This part carries the heated block of a microplate shaker on three cranks. It moves round a 2 mm circle at 1,200 rpm; with 1.2 kg moving in all, each crank sees 6.3 N.

Datum: its centre and underside, y rearward.
- Below: crank cups with 22 mm spigots at (0,-46) and (±55,28), M3 threads at x ±15 from each. Their bearings float 0.15 mm.
- Above: the block, 217.4 x 145.4 mm, underside at z = 8, M3 screws at (±104.5,±68.5). It reaches 60 °C.
- Between: a foam gasket, 214 x 142 mm outside, must lie flat.
- Cable grommet for a 20 mm hole at (85,47).

A 10 ml spill over the block's edge must drain outside the housing's kerb, which measures 205 x 139 mm and ends at z = -2. The lid leaves room for 227 x 153 mm.

Build rate: 1,500 a year.

The tray must hold three cups in exact positions, stay stiff and shed liquid. A shallow pan of 1.5 mm DC01 does that, laser cut, bent and powder coated.

It measures 222 x 150 mm. The four walls stiffen the floor and rise to 10.5 mm, 2.5 mm past the block's underside, with a 0.8 mm gap that keeps them off the hot metal. The small 1.5 mm bend radius leaves 216 x 144 mm of flat floor, enough for the gasket.

Each floor corner is left open by 3 x 3 mm. Liquid outside the gasket leaves there and drips beyond the kerb, even at the end of the orbit.

The three 22 mm holes locate the cups, so they are held within 0.08 mm. The spigots have only 0.04 mm of play, and a 0.07 mm coat would take 0.14 mm off each hole, so the holes are lasered 0.3 mm small and reamed to 22 H8 after coating. Steel also grows little: 110 mm x 12 x 10⁻⁶ x 40 K = 0.05 mm between the rear pair, inside the bearings' float.

Four 4.2 mm holes take press-in standoffs for the block. Their edges lie only 1.4 mm from the bends, less than the sheet's thickness, and bending would pull them out of round if they were lasered to size. So they are lasered as 3 mm pilots, drilled to 4.2 mm after bending and plugged during coating.

The part in OpenSCAD (millimetres):

```openscad
// Tray.

$fn = 96;

SHEET = 1.5;  // thickness
BEND_R = 1.5;
M3_CLEAR = 3.4;
CLINCH_HOLE = 4.2;  // drilled after bending, from 3 mm pilots

function corners(x, y) = [for (sy = [-1, 1], sx = [-1, 1]) [sx * x, sy * y]];
function both_sides(points) = [for (p = points, side = [-1, 1]) [side * p[0], p[1]]];

SHAFTS = [[0, -46], [-55, 28], [55, 28]];
FLANGE_SCREWS = both_sides([[15, 0]]);
LEADS_AT = [85, 47];  // the block's lead goes straight down through the tray
CABLE_HOLE_D = 20;
CUP_SEAT = 22;
TRAY = [222, 150];
TRAY_H = 10.5;
TRAY_GAP = 0.2;
CORNER_SCREWS = corners(104.5, 68.5);
SPINDLE_SCREWS = [for (shaft = SHAFTS, screw = FLANGE_SCREWS) shaft + screw];

x = TRAY[0] / 2;
y = TRAY[1] / 2;
fold = SHEET + BEND_R;
eps = 0.01;

// A trough with rounded lower corners, standing on the x axis.
module trough(across, radius) {
    hull() {
        for (side = [-1, 1])
            translate([side * (across - radius), radius])
                circle(r = radius);
        translate([-across, radius])
            square([2 * across, TRAY_H - radius]);
    }
}

// The section of the sheet with both its walls bent up.
module bent_section(across) {
    difference() {
        trough(across, fold);
        translate([0, SHEET])
            trough(across - SHEET, BEND_R);
    }
}

module wall_section(across) {
    for (p = both_sides([[across - SHEET / 2, (TRAY_H + fold) / 2]]))
        translate(p)
            square([SHEET, TRAY_H - fold], center = true);
}

module folded_sheet(across, along, ear) {
    linear_extrude(height = 2 * (along - fold), center = true)
        bent_section(across);
    // the walls run on and close the corners
    linear_extrude(height = 2 * ear, center = true)
        wall_section(across);
}

module holes(d, places) {
    for (p = places)
        translate([p[0], p[1], -eps])
            cylinder(d = d, h = SHEET + 2 * eps);
}

module tray_holes() {
    holes(M3_CLEAR, SPINDLE_SCREWS);
    holes(CABLE_HOLE_D, [LEADS_AT]);
}

module tray() {
    difference() {
        union() {
            rotate([90, 0, 90])
                folded_sheet(y, x, x);
            rotate([90, 0, 0])
                folded_sheet(x, y, y - SHEET - TRAY_GAP);
        }
        tray_holes();
        holes(CUP_SEAT, SHAFTS);
        holes(CLINCH_HOLE, CORNER_SCREWS);
    }
}

tray();
```
